- Job: carries a servo's torque to the large gear that swings a palletizing robot.
- Datum: the motor's flange face; distances run along its shaft.
- Motor shaft: 24 mm diameter, ending at 55 mm, with a 30 mm shoulder at 6 mm. Its key is 8 mm wide and stands 3 mm above the shaft. The end is tapped M8, for a cap screw and a 32 × 3 mm washer.
- Mating gear: 90 spur teeth, module 2.5, 20° pressure angle, face from 44 to 66 mm, axis 145 mm away. Mesh backlash is 0.12 mm, half from each gear.
- Room: a 78 mm bore round the teeth, with its floor at 70 mm.
- Load: 19 N m rated, 57 N m peak, both directions, up to 3,000 rpm.
- Runs in grease, sealed from outside.
- 120 a year.

The centre distance settles the tooth count: 2 × 145 / 2.5 − 90 = 26. The tip diameter is 70 mm, which leaves 4 mm all round in the bore.

The teeth are 26 mm wide and overlap the gear by 2 mm at either end, so small axial errors cost no contact. A 44 mm hub carries on to the shaft's shoulder, 62 mm overall. The wall over the keyway is 6.7 mm.

At the far end a 34 mm recess, 12.5 mm deep, takes washer and screw head. Its floor lies 0.5 mm beyond the shaft's end, so the washer clamps the pinion and not the shaft.

Peak tooth force is 57 / 0.0325 = 1,750 N, and contact pressure is about 600 MPa. At 3,000 rpm that calls for hard flanks over a tough core, so I use case-hardened 16MnCr5. The blank is turned, hobbed and broached; the bore is ground after hardening to run true.

The model, in build123d:

```python
"""Waist pinion. z = 0 is its toothed end, 68 mm from the motor's flange face; +z runs back toward the motor."""

import math
from collections import namedtuple
from build123d import *

Round = namedtuple("Round", "x y r")         # an outline runs round this circle (r < 0: a hollow)
Corner = namedtuple("Corner", "x y r")       # an outline turns at this point, rounded by r
Spot = namedtuple("Spot", "at out")          # a place on a face, and the way out of that face


def polar(radius, angle, centre=(0, 0)):
    return centre[0] + radius * math.cos(math.radians(angle)), centre[1] + radius * math.sin(math.radians(angle))


def disc(d, centre=(0, 0)):
    return [Round(*centre, d / 2)]


def above(z, points):
    return [Spot((x, y, z), (0, 0, 1)) for x, y in points]


def below(z, points):
    return [Spot((x, y, z), (0, 0, -1)) for x, y in points]


LEAD_IN = 0.8
Servo = namedtuple("Servo", "side corners spigot nose pcd bolt flange frame brake encoder shaft reach key tap")
WAIST_SERVO = Servo(130, 165, 110, 5, 145, 8, 14, 205, 45, 40, 24, 55, 8, 8)
MODULE = 2.5
PINION_TEETH = 26
BACKLASH = 0.12
HUB_FILLET = 0.8
PINION_WIDTH = 26
PINION_HUB = 44
PINION_LENGTH = 62
PINION_SINK = 34
PINION_SINK_DEPTH = 12.5


def tangent(a, b):
    """Heading of the straight that leaves circle a and meets circle b."""
    lean = (b.r - a.r) / math.hypot(b.x - a.x, b.y - a.y)
    return math.atan2(b.y - a.y, b.x - a.x) - math.asin(round(lean) if abs(abs(lean) - 1) < 1e-9 else lean)


def swing(before, after):
    return (after - before + math.pi) % math.tau - math.pi


def rounds(outline, closed=True):
    """An outline, counter-clockwise, as the circles that it runs round."""
    if len(outline) == 1:
        return list(outline)
    bare = [Round(c.x, c.y, 0) if isinstance(c, Corner) else c for c in outline]
    ways = [tangent(a, b) for a, b in zip(bare, bare[1:] + bare[:1])]
    found = []
    for k, c in enumerate(outline):
        if isinstance(c, Corner) and c.r and (closed or 0 < k < len(outline) - 1):
            turn = swing(ways[k - 1], ways[k])
            r, inward = math.copysign(c.r, turn), ways[k - 1] + turn / 2 + math.pi / 2
            found.append(Round(*polar(r / math.cos(turn / 2), math.degrees(inward), c), r))
        else:
            found.append(bare[k])
    return found


Run = namedtuple("Run", "start end centre r heading turn")      # a straight (turn 0) or an arc


def runs(outline, inset=0, closed=True):
    """The straights and arcs of an outline, moved to its left by inset."""
    circles = [Round(c.x, c.y, c.r - inset) for c in rounds(outline, closed)]
    on = lambda c, heading: polar(c.r, math.degrees(heading) - 90, c)
    if len(circles) == 1:
        return [Run(on(circles[0], a), on(circles[0], a + math.pi), circles[0][:2], circles[0].r, a, math.pi) for a in (0, math.pi)]
    pairs = list(zip(circles, circles[1:] + circles[:closed]))
    ways, found = [tangent(a, b) for a, b in pairs], []
    for k, (a, b) in enumerate(pairs):
        found.append(Run(on(a, ways[k]), on(b, ways[k]), None, 0, ways[k], 0))
        if closed or k < len(pairs) - 1:
            after = ways[(k + 1) % len(ways)]
            turn = (after - ways[k]) % math.tau if b.r > 0 else -((ways[k] - after) % math.tau)
            found.append(Run(on(b, ways[k]), on(b, after), b[:2], b.r, ways[k], turn))
    return found


def length_of(run):
    return run.r * run.turn if run.turn else math.dist(run.start, run.end)


def point_on(run, share):
    """Point and heading at that share of a run."""
    heading = run.heading + run.turn * share
    if run.turn:
        return polar(run.r, math.degrees(heading) - 90, run.centre), heading
    return polar(length_of(run) * share, math.degrees(heading), run.start), heading


def edges_of(path, z=0):
    return [Edge.make_three_point_arc((*r.start, z), (*point_on(r, 0.5)[0], z), (*r.end, z)) if r.turn else Edge.make_line((*r.start, z), (*r.end, z))
            for r in path if length_of(r) > 1e-6]


def wire(outline, inset=0, z=0):
    if len(outline) == 1:
        return Wire([Edge.make_circle(outline[0].r - inset, Plane((outline[0].x, outline[0].y, z)))])
    return Wire(edges_of(runs(outline, inset), z))


def prism(outline, low, high, inset=0, plane=Plane.XY):
    return plane * Solid.extrude(Face(wire(outline, inset, low)), (0, 0, high - low))


def place(spot, spin=0):
    across = (0, 1, 0) if abs(spot.out[0]) > 0.999 else (1, 0, 0) if abs(spot.out[0]) < 1e-9 else Vector(0, 0, 1).cross(Vector(spot.out)) if abs(spot.out[2]) < 1e-9 else (0, 1, 0)
    return Plane(spot.at, across, spot.out).location * Rot(0, 0, spin)


def turned_solid(profile):
    """A solid of revolution about z through (diameter, z)."""
    return Solid.revolve(Face(Wire.make_polygon([(d / 2, 0, z) for d, z in profile])), 360, Axis.Z)


def bore(spots, *steps, lead=0, over=0):
    """Stepped holes: each step is (diameter, depth under the face). over: they also clear what stands above the face."""
    mouth = steps[0][0] + 2 * lead
    profile, depth = [(0, over), (mouth, over)] + [(mouth, 0)] * bool(over and lead), lead
    for k, (d, to) in enumerate(steps):
        profile += [(d, -depth)] * bool(k or lead) + [(d, -to)]
        depth = to
    tool = turned_solid(profile + [(0, -depth)])
    add([place(s) * tool for s in spots], mode=Mode.SUBTRACT)


def gear_outline(teeth):
    """Involute spur teeth, 20 degrees, one of them on +x."""
    pitch = MODULE * teeth / 2
    base, root, tip = pitch * math.cos(math.radians(20)), pitch - 1.25 * MODULE, pitch + MODULE
    involute = lambda r: math.degrees(math.sqrt(max(r * r / base ** 2 - 1, 0)) - math.acos(min(base / r, 1)))
    half = lambda r: math.degrees((math.pi * MODULE - BACKLASH) / 4 / pitch) + involute(pitch) - involute(r)
    radii = [root + (tip - root) * k / 6 for k in range(7)]
    edges = []
    for k in range(teeth):
        mid, step = 360 * k / teeth, 360 / teeth
        up, down = [polar(r, mid - half(r)) for r in radii], [polar(r, mid + half(r)) for r in radii[::-1]]
        edges += [Edge.make_spline([Vector(p) for p in up]), Edge.make_three_point_arc(up[-1], polar(tip, mid), down[0]), Edge.make_spline([Vector(p) for p in down]),
                  Edge.make_three_point_arc(down[-1], polar(root, mid + step / 2), polar(root, mid + step - half(root)))]
    return Face(Wire(edges))


def key_top(servo):
    return servo.shaft / 2 + 3


def keyway(servo, low, high):
    return Solid.make_box(key_top(servo) + 0.3, servo.key, high - low, Plane((0, -servo.key / 2, low)))


def hub_foot(part, size, z):
    return [e for e in part.edges().filter_by(GeomType.CIRCLE) if abs(2 * e.radius - size) + abs(e.arc_center.Z - z) < 1e-4]


with BuildPart() as part:
    extrude(gear_outline(PINION_TEETH), PINION_WIDTH, (0, 0, 1))
    add(prism(disc(PINION_HUB), PINION_WIDTH, PINION_LENGTH))
    fillet(hub_foot(part, PINION_HUB, PINION_WIDTH), HUB_FILLET)
    bore(above(PINION_LENGTH, [(0, 0)]), (WAIST_SERVO.shaft, PINION_LENGTH), lead=LEAD_IN)
    bore(below(0, [(0, 0)]), (PINION_SINK, PINION_SINK_DEPTH))
    add(keyway(WAIST_SERVO, 0, PINION_LENGTH), mode=Mode.SUBTRACT)

result = part.part
```
